At each end of a travelling crossbar sits a plate that joins the bar to its runner block and drive belt. All heights count from the runner's middle. The runner bolts flat to one face with four M5, at 28 mm either way along the travel and 20 mm up and down. The bar is 40 mm square, with corners rounded to 4.5 mm and one M8 thread in its end, butts against the other face 15 mm below the middle, and must not turn. Two belt clamps sit on the runner's side, each held by a pair of M5 screws 48 mm up, at 20 and 36 mm from the centre, and need 2.5 mm of adjustment each way. The belt pulls the plate with up to 525 N. M12 inductive sensors with a range of 4 mm on all metals, 74 mm up and 2 mm off the face on the runner's side, must find the plate near the ends of its travel, where rubber buffers at the middle's height stop it by its edges. That makes 80 plates a year.

This is a flat plate with features on both faces, so I saw it from 6061 flat bar and mill it. The thickness follows from the bar's single screw. A pocket 2 mm deep and 40.2 mm square takes the bar's end and stops it turning. From the other face a 15 mm counterbore, 8.5 mm deep, sinks the M8 head, because the runner lies right over it. Between them 4.5 mm of metal is clamped, which makes 15 mm in all.

The clamps get slots of 11 x 6 mm, which give their M5 screws the 2.5 mm each way. With the outer slots ending 41.5 mm from the centre, a width of 90 mm leaves 3.5 mm of edge.

The plate reaches 42 mm below the middle, 7 mm past the pocket, and 85 mm above it, 5 mm past the sensors' faces. The pull of 525 N acts about 53 mm above the bar, and the runner takes the 28 Nm that result.

CAD program (CadQuery, mm):

```python
"""Trolley. y = 0 is the runner's middle; the crossbar's pocket is in the face z = 0."""

import cadquery as cq

SIDES = (-1, 1)
ARM_Z = -20
BELT_PITCH = 8
SINK_D = 15
RUNNER_SCREWS = [(a, b) for a in (-28, 28) for b in (-20, 20)]
TROLLEY_T = 15
TROLLEY_W = 90
TROLLEY_Z = (-42, 85)
TROLLEY_SINK = 8.5
GRIP_SCREWS = [(-8, 48), (8, 48)]
GRIP_Y = 3.5 * BELT_PITCH
GRIP_SLOT = (11, 6)
GRIP_SLOTS = [(end * GRIP_Y + a, b) for end in SIDES for a, b in GRIP_SCREWS]
BEAM_SIDE, BEAM_Z = 40, -35
POCKET, POCKET_W = 2, BEAM_SIDE + 0.2
CLEAR = {3: 3.4, 4: 4.5, 5: 5.5, 6: 6.6, 8: 9, 10: 11, 12: 13.5, 16: 16.5}


bar = (0, BEAM_Z - ARM_Z)
pocket = (
    cq.Workplane("XY", origin=(*bar, 0))
    .rect(POCKET_W, POCKET_W)
    .extrude(POCKET)
    .edges("|Z")
    .fillet(4)
)
trolley = (
    cq.Workplane("XY", origin=(0, TROLLEY_Z[0], 0))
    .box(TROLLEY_W, TROLLEY_Z[1] - TROLLEY_Z[0], TROLLEY_T, centered=(True, False, False))
    .cut(pocket)
    .faces(">Z")
    .workplane(origin=(0, 0, 0))
    .pushPoints(RUNNER_SCREWS)
    .hole(CLEAR[5])
    .faces(">Z")
    .workplane(origin=(0, 0, 0))
    .pushPoints(GRIP_SLOTS)
    .slot2D(*GRIP_SLOT)
    .cutThruAll()
    .faces(">Z")
    .workplane(origin=(0, 0, 0))
    .pushPoints([bar])
    .cboreHole(CLEAR[8], SINK_D, TROLLEY_SINK)
)

result = trolley
```
